A toy robot's rubber tracks each run on two equal wheels, one driven and one idle. You are designing that wheel, 240,000 a year.

Datum: the outer rail's inner face, with distances measured toward the robot's middle. The belt runs from 1.3 to 21.9 mm. A toothed guide disc stands at 22.2 mm, and its 7.8 mm hub reaches back toward the wheel as far as 18.0 mm.

The belt's inner face runs at a radius of 14.5 mm. Its lugs are 1.2 mm high, 2.2 mm wide with 12° flanks, and come every 30°. Nothing else stops the belt from drifting outward.

The axle is a cross, 4.7 mm over ribs 1.8 mm wide. The wheel must stay where it is pushed, yet slide on by hand. It passes 0.07 N m to the belt and carries 1.2 N of the robot's weight, besides the pull of the stretched belt.

The rim is a drum of 14.5 mm radius with twelve grooves, each 0.2 mm larger than a lug all round. A flange of 16 mm radius, 1 mm thick, stops the belt on the outside, 0.1 mm from its edge. The rim is about 2.5 mm thick and keeps about 1 mm under the grooves.

Six spokes, 1.4 mm thick and 7 mm deep, join the rim to a 7.8 mm hub. The hub is 17.7 mm long and ends just short of the disc's hub.

The bore is cored from both ends to a waist 10.9 mm from the outer face, nearly under the belt's centre. There it is 0.04 mm tighter than one pair of the axle's ribs and clear of the other pair, so the hub springs oval and grips without a screw. Funnelled mouths turn the axle into line.

ABS is stiff, tough and easy to mould. One core pulls out of the open inner side, so no slides are needed.

The model, in CadQuery:

```python
"""Wheel. Its outer face is z = 0, 0.2 mm from the outer rail's inner face; z runs toward the robot's middle."""

import math
import cadquery as cq

BEAM = 7.8  # the hub's diameter
AXLE, AXLE_RIB = 4.7, 1.8
GRIP = 0.04  # a cross bore is so much tighter than one pair of the axle's ribs and clear of the other, so that its hub springs oval
FUNNEL, FUNNEL_ANGLE = 0.5, 30  # at a cross bore's mouth
DRAFT, CORE_DRAFT = 1, 0.6
WHEEL_LUGS = 12
WHEEL_R, WHEEL_RIM, WHEEL_WIDTH, FLANGE_R, FLANGE = 14.5, 2.5, 21.8, 16, 1
WHEEL_HUB = 17.7
LUG_HEIGHT, LUG_WIDTH, LUG_FLANK = 1.2, 2.2, 12


def slope(angle):
    return math.tan(math.radians(angle))


def disc(d, z0, z1, draft):
    """A round pad from z0 to z1; it narrows on the way by its draft."""
    height = abs(z1 - z0)
    cone = cq.Solid.makeCone(
        d / 2, d / 2 - height * slope(draft), height, cq.Vector(0, 0, z0), cq.Vector(0, 0, z1 - z0)
    )
    return cq.Workplane(obj=cone)


def cross(rib, across_x, across_y, z0, z1, draft):
    """A cross from z0 to its mouth at z1; it widens on the way by its draft."""
    growth = 2 * abs(z1 - z0) * slope(draft)
    mouth = cq.Workplane("XY", origin=(0, 0, z1))
    along_x = (
        mouth.rect(2 * across_x, rib + growth)
        .extrude(z0 - z1, taper=draft)
        .intersect(disc(across_x, z0, z1, -draft))
    )
    along_y = (
        mouth.rect(rib + growth, 2 * across_y)
        .extrude(z0 - z1, taper=draft)
        .intersect(disc(across_y, z0, z1, -draft))
    )
    return along_x.union(along_y)


def cut_cross_bore(body, z0, z1, waist):
    """The bore for a cross axle: cored from both ends, it grips at its waist. Each mouth is a funnel, which turns the axle into line."""
    slot = AXLE_RIB + 0.04
    for end in (z0, z1):
        body = body.cut(cross(slot, AXLE - GRIP, AXLE + 0.06, waist, end, CORE_DRAFT))
        throat = end - math.copysign(FUNNEL, end - waist)
        body = body.cut(cross(slot, AXLE, AXLE, throat, end, FUNNEL_ANGLE))
    return body


def lug(r, clearance=0):
    """The corners of a belt lug inside the radius r on +x, or of the wheel's groove for it."""
    w, inner = LUG_WIDTH / 2 + clearance, r - LUG_HEIGHT - clearance
    tip, foot = w - (r - inner) * slope(LUG_FLANK), w + 0.5 * slope(LUG_FLANK)
    return [(inner, -tip), (r + 0.5, -foot), (r + 0.5, foot), (inner, tip)]


# the grooves widen toward the rim's narrow end
groove = (
    cq.Workplane("XY", origin=(0, 0, WHEEL_WIDTH))
    .polyline(lug(WHEEL_R, 0.2))
    .close()
    .offset2D((WHEEL_WIDTH - FLANGE) * slope(0.5), "intersection")
    .extrude(FLANGE - WHEEL_WIDTH, taper=0.5)
)
rim = disc(2 * WHEEL_R, FLANGE, WHEEL_WIDTH, 0.5)
for i in range(WHEEL_LUGS):
    rim = rim.cut(groove.rotate((0, 0, 0), (0, 0, 1), i * 360 / WHEEL_LUGS))

spoke_start, spoke_end = 3, WHEEL_R - WHEEL_RIM + 0.6
spokes = (
    cq.Workplane("XY")
    .polarArray((spoke_start + spoke_end) / 2, 0, 360, 6)
    .rect(spoke_end - spoke_start, 1.4)
    .extrude(7, taper=DRAFT)
)

wheel = (
    cq.Workplane("XY")
    .circle(FLANGE_R)
    .extrude(FLANGE)
    .union(rim)
    .cut(disc(2 * (WHEEL_R - WHEEL_RIM), WHEEL_WIDTH, 0, 0.5))
    .union(spokes)
    .union(disc(BEAM, 0, WHEEL_HUB, CORE_DRAFT))
)
wheel = cut_cross_bore(wheel, 0, WHEEL_HUB, waist=WHEEL_WIDTH / 2)  # under the middle of the belt

result = wheel
```
